We need the folding blade for the clockwise rotors (seen from above) of a survey drone, 20,000 a year. Two blades make a rotor, which gives 47 N of lift at 4,800 rpm and hovers at about 3,300 rpm.

Datum: the blade's pivot, parallel to the rotor's axis and 22 mm from it. The blade swings on a fixed boss 7.85 mm across, between two plastic washers of 14 mm outside diameter with 5.3 mm between them. A wave spring under the lower washer presses with 30 N and takes up the tolerance of the blade's thickness. Between the rotor's two pivots stands the hub's core, 13 mm wide with corners rounded to 5 mm, which ends 9.7 mm from each pivot. It is flung open in flight and must fold at least 100° either way by hand.

The next rotor's axis is 605 mm away, so stay within 290 mm of your own. Aim for about 250 mm of advance a turn. Keep the blade below 40 g with its centre of mass about 110 mm from the rotor's axis; at full speed it then pulls on the pivot with 1.1 kN. It flies in rain and meets grass.

The pull of 1.1 kN decides the root and the lift decides the rest. PA6-GF30, injection moulded from the root, gives a twisted aerofoil in one shot.

The root is a rounded eye, 17 mm wide and 5.3 mm thick, with an 8 mm hole. Beside the hole 9 x 5.3 = 48 mm² remain, so the pull makes 23 MPa. The round end lets the blade fold past the hub.

The tip lies at 266.5 mm, which leaves about 70 mm between neighbouring rotors. The blade is widest, about 57 mm, between 57 and 78 mm radius, and narrows outward where the air is faster. Its angle falls from about 20° at 110 mm to 10° at 230 mm, close to 260 mm of advance a turn. Thickness falls from 5 mm near the root to 1.2 mm at the tip, which keeps mass and pull down. Over the main length both edges keep a 0.8 mm land, so that they fill in the mould and survive grass. The tip sweeps back.

The part in CadQuery (millimetres):

```python
"""Blade CW."""

from math import atan, degrees, hypot, sqrt
import cadquery as cq

PROP_R, BLADE_PIVOT, ROOT_D, ROOT_T = 266.5, 22, 17, 5.3
PIVOT_HOLE = 8
BLADE_ROWS = [  # radius; leading edge y, z; trailing edge y, z; thickness
    (31, 7.5, 0, -7.5, 0, 4.8), (34, 10, 1.8, -12, -3, 5), (38, 14, 4.5, -23, -10.5, 4.8), (45, 15.5, 6.8, -32, -15.7, 4.4),
    (57, 16, 7.8, -36, -16.7, 4.1), (78, 15.5, 7.5, -36, -15.5, 3.9), (110, 14.5, 6.5, -31.5, -10.5, 3.6),
    (150, 13.5, 5.5, -25, -5.3, 3.1), (190, 12, 5, -19, -1.8, 2.6), (230, 11, 4.5, -13, 0.2, 2.2)]
TIP_ROW = (PROP_R, -10, 5.4, -15, 4.7, 1.2)
EDGE_LAND = 0.8


def faired(rows, count):
    """Rows at even steps on smooth curves through the given ones."""
    steps = [hypot(b[0] - a[0], (b[3] - a[3]) / 2, (b[4] - a[4]) / 2) for a, b in zip(rows, rows[1:])]
    rates = [[(v - u) / h for u, v in zip(a, b)] for a, b, h in zip(rows, rows[1:], steps)]
    slopes = [rates[0], *([2 * p * q / (p + q) if p * q > 0 else 0 for p, q in zip(a, b)] for a, b in zip(rates, rates[1:])), rates[-1]]
    out = []
    for i in range(count):
        s, k = i * sum(steps) / count, 0
        while s > steps[k]:
            s, k = s - steps[k], k + 1
        t, h = s / steps[k], steps[k]
        out.append([(1 + 2 * t) * (1 - t) ** 2 * a + t * (1 - t) ** 2 * h * p + t * t * (3 - 2 * t) * b + t * t * (t - 1) * h * q
                    for a, b, p, q in zip(rows[k], rows[k + 1], slopes[k], slopes[k + 1])])
    return [*out, rows[-1]]


def aerofoil(row):
    """Upper and lower lines of a blade's section, from the leading edge aft."""
    _, ly, lz, ty, tz, thick = row
    chord = hypot(ly - ty, lz - tz)
    camber = 0.045 * max(chord - 14, 0)
    lines = []
    for side in (1, -1):
        line = []
        for t in (0, 0.04, 0.12, 0.3, 0.5, 0.75, 1):
            half = EDGE_LAND / 2 + (thick * chord / (ly - ty) - EDGE_LAND) * 1.3 * sqrt(t) * (1 - t)
            line.append((ly + (ty - ly) * t, lz + (tz - lz) * t + 4 * camber * t * (1 - t) + side * half))
        lines.append(line)
    return lines


def blade_section(row):
    upper, lower = aerofoil(row)
    steps = [0, 0.07, 0.16, 0.33, 0.52, 0.76, 1]
    return (
        cq.Workplane("YZ", origin=(row[0] - BLADE_PIVOT, 0, 0))
        .spline(upper, parameters=steps)
        .lineTo(*lower[-1])
        .spline(lower[::-1], parameters=[1 - t for t in reversed(steps)])
        .close()
        .val()
    )


def make_blade_ccw():
    """Origin on the pivot; it turns anticlockwise seen from above."""
    r = ROOT_D / 2
    blade = cq.Solid.makeLoft([blade_section(row) for row in faired(BLADE_ROWS, 36)])
    tip = cq.Solid.makeLoft([blade_section(row) for row in (BLADE_ROWS[-1], TIP_ROW)], True)
    profile = (
        cq.Sketch()
        .rect(ROOT_D + 2, ROOT_D)
        .vertices("<X").fillet(r - 0.1)
        .reset()
        .vertices(">X").fillet(2)
        .reset()
    )
    root = (
        cq.Workplane("XY")
        .placeSketch(profile.moved(cq.Location(cq.Vector(1, 0, 0))))
        .extrude(ROOT_T / 2, both=True, taper=degrees(atan(0.1 / (ROOT_T / 2))))
        .faces(">Z").workplane(origin=(0, 0, 0))
        .hole(PIVOT_HOLE)
    )
    return cq.Workplane(obj=blade).union(cq.Workplane(obj=tip)).union(root)


result = make_blade_ccw().mirror("XZ")
```
